A tool is located on its slide by a key across the direction of travel, and its push goes through that key.

- In the slide: a keyway 16 H7 wide, 108 long, 5 deep, with round ends. Four M6 threads in its floor, 19 and 43 mm to each side of the middle.
- In the tool: a keyway 16 wide, 110 long and 5.5 deep. Nothing may touch its floor.
- A loose pin with a 12 mm head sits in a recess in the slide's keyway, 32 mm from the middle, and has to be kept in.
- Load: 4.3 kN across the key.
- It can be taken out from above, to reach the pin.
- It works in a dry workshop; 300 are needed a year.

With 5 mm in the slide and 5.5 in the tool, a height of 10 mm leaves 0.5 free above. The straight flanks are 92 mm long and bear over at least 4 mm of height, so 4.3 kN gives only 12 MPa. Plain C45 is enough; it is milled, with top, flanks and holes in one set-up, then tumbled and nickel plated.

The width is 15.93 mm, which leaves room for the plating and still slides into 16 H7. The length of 107.7 mm keeps the ends free, so the flanks alone locate. The M6 heads must not touch the tool, so their counterbores are 6.3 mm deep for heads 6 mm high; 3.7 mm stays under them and about 2.5 beside. There is no hole over the pin, so its head is covered. Edges are broken by 0.5 mm.

The part in FreeCAD (millimetres):

```python
"""Key."""

import FreeCAD as App
import Part
from FreeCAD import Vector

# M6, with the hole and the counterbore for its ISO 4762 screw
M6_clear = 6.6
M6_sink = 11
edge = 0.5  # edges and lead-ins, 45 degrees
key_width = 16
key_length = 108
key_height = 10
key_play, key_end_play = 0.07, 0.3  # before plating
key_screw_ys = (-43, -19, 19, 43)
key_sink_depth = 6.3


def bore(d, depth, y):
    """A plain hole's cylinder, down from the top of the key."""
    return Part.makeCylinder(d / 2, depth, Vector(0, y, key_height - depth))


def counterbored(part, y):
    part = part.cut(bore(M6_clear, key_height, y))
    return part.cut(bore(M6_sink, key_sink_depth, y))


r = (key_width - key_play) / 2
end = (key_length - key_end_play) / 2
a, b = Vector(r, r - end, 0), Vector(r, end - r, 0)
c, d = Vector(-r, end - r, 0), Vector(-r, r - end, 0)
profile = Part.Wire([
    Part.LineSegment(a, b).toShape(),
    Part.Arc(b, Vector(0, end, 0), c).toShape(),
    Part.LineSegment(c, d).toShape(),
    Part.Arc(d, Vector(0, -end, 0), a).toShape(),
])
key = Part.Face(profile).extrude(Vector(0, 0, key_height))

top_edges = [e for e in key.Edges if e.CenterOfMass.z > key_height - 0.01]
bottom_edges = [e for e in key.Edges if e.CenterOfMass.z < 0.01]
key = key.makeChamfer(edge, top_edges + bottom_edges)

for y in key_screw_ys:
    key = counterbored(key, y)

result = key
Part.show(result)
```
